- Turns the waving arm of a roadside mannequin.
- Positions are in mm from the figure's middle plane, positive toward the arm.
- Inner bearing ring, bore 12: from -10.5 to 5.
- Drive lever, bore 12: from 24 to 34, with a 5 mm cross hole at mid-thickness.
- Outer bearing ring, bore 12: from 105 to 120.5.
- Aluminium arm hub, bore 12: butts on that ring and seats from 120.5 to 152.5. It has a 4 mm keyway and is drawn on by an M5 screw from outside.
- Seen from the arm's end, the cross hole lies 82 degrees anticlockwise from the keyway.
- The torso's wall is at 167. It must lift off over the shaft.
- Torque: 55 N m when the arm jams. A rod then also pulls the lever across the shaft with 1.15 kN, in a plane at 56. The arm, 1.8 kg with a wet flag, hangs 120 beyond the outer bearing.
- Damp; 150 a year.

Everything on this shaft has a 12 mm bore, so strength has to come from the steel. At the 5 mm cross hole about 219 mm³ is left against torsion, and 55 N m gives 251 MPa. S355 yields in shear at about 205. Quenched and tempered 42CrMo4 holds over 400. The rod's pull adds bending there, so a jam has to be tested.

It is turned from bar. A 16 mm collar from 34 to 105 does two jobs: the lever is pinned against one end, and the M5 screw clamps hub and outer ring against the other. That fixes the arm sideways without shims.

Both seats are 11.98 mm with 0.5 mm lead-ins. A milled seat, 25 x 4 and 2.5 deep, takes the key. The shaft ends at 151, 16 mm inside the torso's wall. It is zinc-plated except on its seats.

CAD program (CadQuery, mm):

```python
"""Shoulder shaft."""

import math
import cadquery as cq

SHOULDER_X = 30
SHOULDER_Z = 1455
MOTOR_PLATE_T = 4
LEAD = 0.5  # lead-in chamfers
BRACKET_HALF = 104
MOTOR_PLATE_Y = -10
CRANK_THROW, ROD_L, LEVER_L, CENTRES, CENTRES_LEAN = 38, 150, 61, 158, 9
PAST_DEAD_CENTRE = 20
LEVER_T = 10
LINK_Y = -34
BEARING_H = 16.5
SHAFT_D, SHAFT_PLAY, SHAFT_COLLAR_D, SHAFT_END_Y, SHAFT_TIP = 12, 0.02, 16, 12, 151  # it ends inside the torso, which lifts off over it
KEY = (4, 25)
KEY_SEAT = 2.5
LEVER_PIN_D = 5
BEARING_Y = (-BRACKET_HALF, MOTOR_PLATE_Y + MOTOR_PLATE_T)
NOSE_Y = BEARING_H - BEARING_Y[0]  # the drive hub butts on the outer bearing's ring


def pointing(angle):
    """The direction in the side view that lies so many degrees forward of straight down."""
    return cq.Vector(math.sin(math.radians(angle)), 0, -math.cos(math.radians(angle)))


def opposite_angle(a, b, c):
    """In a triangle of sides a, b and c, the angle between a and b."""
    return math.degrees(math.acos((a * a + b * b - c * c) / (2 * a * b)))


SHOULDER = cq.Vector(SHOULDER_X, 0, SHOULDER_Z)
SPINDLE = SHOULDER + pointing(CENTRES_LEAN) * CENTRES
CRANK_ANGLE = 180 + CENTRES_LEAN + opposite_angle(CENTRES, ROD_L + CRANK_THROW, LEVER_L) + PAST_DEAD_CENTRE
CRANK_PIN = SPINDLE + pointing(CRANK_ANGLE) * CRANK_THROW
PIN_REACH = CRANK_PIN - SHOULDER
LEVER_ANGLE = math.degrees(math.atan2(PIN_REACH.x, -PIN_REACH.z)) - opposite_angle(PIN_REACH.Length, LEVER_L, ROD_L)


def turned(profile):
    """A round piece from its half section, (radius, z)."""
    return cq.Workplane("XZ").polyline(profile).close().revolve(360, (0, 0, 0), (0, 1, 0))


SEAT_R, COLLAR_R, COLLAR_Z = (SHAFT_D - SHAFT_PLAY) / 2, SHAFT_COLLAR_D / 2, (-LINK_Y, 1 - BEARING_Y[0])
SHAFT_PROFILE = [(0, -SHAFT_END_Y), (SEAT_R - LEAD, -SHAFT_END_Y), (SEAT_R, LEAD - SHAFT_END_Y), (SEAT_R, COLLAR_Z[0]), (COLLAR_R, COLLAR_Z[0]),
                 (COLLAR_R, COLLAR_Z[1]), (SEAT_R, COLLAR_Z[1]), (SEAT_R, SHAFT_TIP - LEAD), (SEAT_R - LEAD, SHAFT_TIP), (0, SHAFT_TIP)]
KEY_Z = (NOSE_Y + SHAFT_TIP) / 2
LEVER_PIN_Z = -LINK_Y - LEVER_T / 2
SHAFT_THREAD = (12, 16)  # M5 in the shaft's outer end: tapped and drilled depth


def end_thread(z, depths):
    """A blind M5 hole down from z."""
    return turned([(0, z), (0, z - depths[1] - 1.25), (2.1, z - depths[1]), (2.1, z - depths[0]), (2.5, z - depths[0]), (2.5, z)])


key_seat = (
    cq.Workplane("YZ")
    .workplane(offset=SHAFT_D / 2 - KEY_SEAT)
    .center(0, KEY_Z)
    .slot2D(KEY[1], KEY[0], 90)
    .extrude(KEY[0])
)
lever_pin_hole = (
    cq.Workplane("YZ")
    .center(0, LEVER_PIN_Z)
    .circle(LEVER_PIN_D / 2)
    .extrude(SHAFT_D, both=True)
    .rotate((0, 0, 0), (0, 0, 1), LEVER_ANGLE)
)

shaft = (
    turned(SHAFT_PROFILE)
    .cut(end_thread(SHAFT_TIP, SHAFT_THREAD))
    .cut(key_seat)
    .cut(lever_pin_hole)
)

result = shaft
```
